Two of a toy quadcopter's four rotors turn clockwise, seen from above, in upright flight and reverse to fly inverted, and this propeller must lift 0.28 N either way at up to 31,000 rpm and take 1.6 mN·m. It sits on a plain 1.0 mm motor shaft that stands 5 mm out of the motor's end face, round which a fixed nose 3 mm across rises 0.5 mm; a guard stands round its outer side at 33 mm radius and may bend in by 4.5 mm, and the craft rests upside down on a plane 10 mm above the motor's face. Users fit spares by hand in dry or humid rooms and must not confuse it with the anticlockwise one; 100,000 are needed a year.

Lift both ways calls for a blade section that is the same from either side: symmetric, with equal edges 0.5 mm thick. Two blades of 55 mm diameter stay inside the bent guard. Pitch is 32 mm, with the blade angle capped at 28° near the hub.

PA6 takes knocks and is injection moulded in two plates. At 31,000 rpm (3,246 rad/s) a blade of about 0.13 g, centred at 14 mm, pulls 0.00013 × 0.014 × 3,246² = 19 N. Over some 3.4 mm² at the hub that is about 6 MPa, well within nylon's strength.

The bore grips the shaft by friction, 0.95 mm over 2.4 mm of length, below which a wider guide leads the shaft in. With a tolerance of ±0.03 the widest bore is 0.98; if damp swells it by 0.7%, it is still under 1.0. The bore is blind and 4.1 mm deep, so the shaft's end stops the hub 0.4 mm above the nose.

One raised pip on each blade marks the hand and keeps the balance.

The part in CadQuery (millimetres):

```python
"""Propeller A. The hub's underside is at z = 0, 0.9 mm above the motor's end face; z points away from the motor."""

import math
import cadquery as cq

PIP_D, PIP_H, PIP_PITCH = 0.9, 0.2, 1.6
CAN_NOSE_H = 0.5
SHAFT_D, SHAFT_OUT = 1, 5
PROP_D, PROP_PITCH, PROP_ROOT_ANGLE = 55, 32, 28  # the last caps the blade's angle near the hub, in degrees
HUB_D, HUB_TOP_D, HUB_H, BLADE_Z = 3.8, 2.4, 5.4, 2.6
HUB_GAP = 0.4  # over the motor's nose, when the shaft's end meets the bore's floor
HUB_BORE_L = SHAFT_OUT - CAN_NOSE_H - HUB_GAP
HUB_BORE_D, HUB_GRIP_L, HUB_GUIDE_D = SHAFT_D - 0.05, 2.4, SHAFT_D + 0.02  # press fit on the 1 mm motor shaft, with room for the nylon to swell
HUB_DIMPLE_D, HUB_DIMPLE_H, BLADE_PIP_R = 0.9, 0.3, 4.4
BLADE = ((0.8, 2.4, 1.2), (3.5, 4.6, 1.05), (7, 6.4, 0.95), (11.5, 7, 0.9), (17, 6.5, 0.85), (22.5, 5.2, 0.8), (PROP_D / 2 - 0.05, 3.6, 0.75))
BLADE_LAND = 0.5  # at the edges


def turned(profile):
    """A body of revolution about z from (radius, z) corners."""
    return cq.Workplane("XZ").polyline(profile).close().revolve(360, (0, 0), (0, 1))


def pip(diameter=PIP_D, height=PIP_H):
    """A low round stud on the face at z = 0, which may slope."""
    return turned([(0, -0.5), (diameter / 2, -0.5), (diameter / 2 - 0.1, height), (0, height)])


def blade_slope(radius, hand):
    """Rise of the blade across its width. hand: 1 turns anticlockwise from above, -1 clockwise."""
    return hand * min(PROP_PITCH / (2 * math.pi * radius), math.tan(math.radians(PROP_ROOT_ANGLE)))


def blade_section(radius, width, thick, hand):
    """A symmetric section, so that the blade lifts alike in both directions."""
    slope = blade_slope(radius, hand)

    def point(across, up):
        y = across * width / 2
        return cq.Vector(radius, y, BLADE_Z + slope * y + up / 2 * math.hypot(1, slope))

    return cq.Wire.assembleEdges([
        cq.Edge.makeThreePointArc(point(1, BLADE_LAND), point(0, thick), point(-1, BLADE_LAND)),
        cq.Edge.makeLine(point(-1, BLADE_LAND), point(-1, -BLADE_LAND)),
        cq.Edge.makeThreePointArc(point(-1, -BLADE_LAND), point(0, -thick), point(1, -BLADE_LAND)),
        cq.Edge.makeLine(point(1, -BLADE_LAND), point(1, BLADE_LAND)),
    ])


def propeller(hand):
    blade = cq.Workplane(obj=cq.Solid.makeLoft([blade_section(*row, hand) for row in BLADE]))
    # hub with a domed, dimpled top
    crest, shoulder = (HUB_TOP_D / 2, HUB_H), (HUB_D / 2, HUB_H - 1.4)
    hub = (
        cq.Workplane("YZ")
        .polyline([(0, 0), (0, HUB_H - HUB_DIMPLE_H), (HUB_DIMPLE_D / 2 - 0.15, HUB_H - HUB_DIMPLE_H), (HUB_DIMPLE_D / 2, HUB_H), crest])
        .radiusArc(shoulder, 1.8)
        .lineTo(HUB_D / 2, 1.2)
        .lineTo(HUB_D / 2 - 0.3, 0)
        .close()
        .revolve(360, (0, 0), (0, 1))
    )
    prop = hub.union(blade).union(blade.rotate((0, 0, 0), (0, 0, 1), 180))
    # blind bore: lead-in, guide and grip
    guide, grip = HUB_GUIDE_D / 2, HUB_BORE_L - HUB_GRIP_L
    prop = prop.cut(turned([(0, 0), (guide + 0.3, 0), (guide, 0.3), (guide, grip - 0.2), (HUB_BORE_D / 2, grip), (HUB_BORE_D / 2, HUB_BORE_L), (0, HUB_BORE_L)]))
    # pips on both blades, which keeps them in balance
    for radius in (BLADE_PIP_R + k * PIP_PITCH for k in range(1 if hand < 0 else 2)):
        for side in (1, -1):
            prop = prop.union(pip().translate((side * radius, 0, BLADE_Z + 0.6)))
    return prop


result = propeller(-1)
```
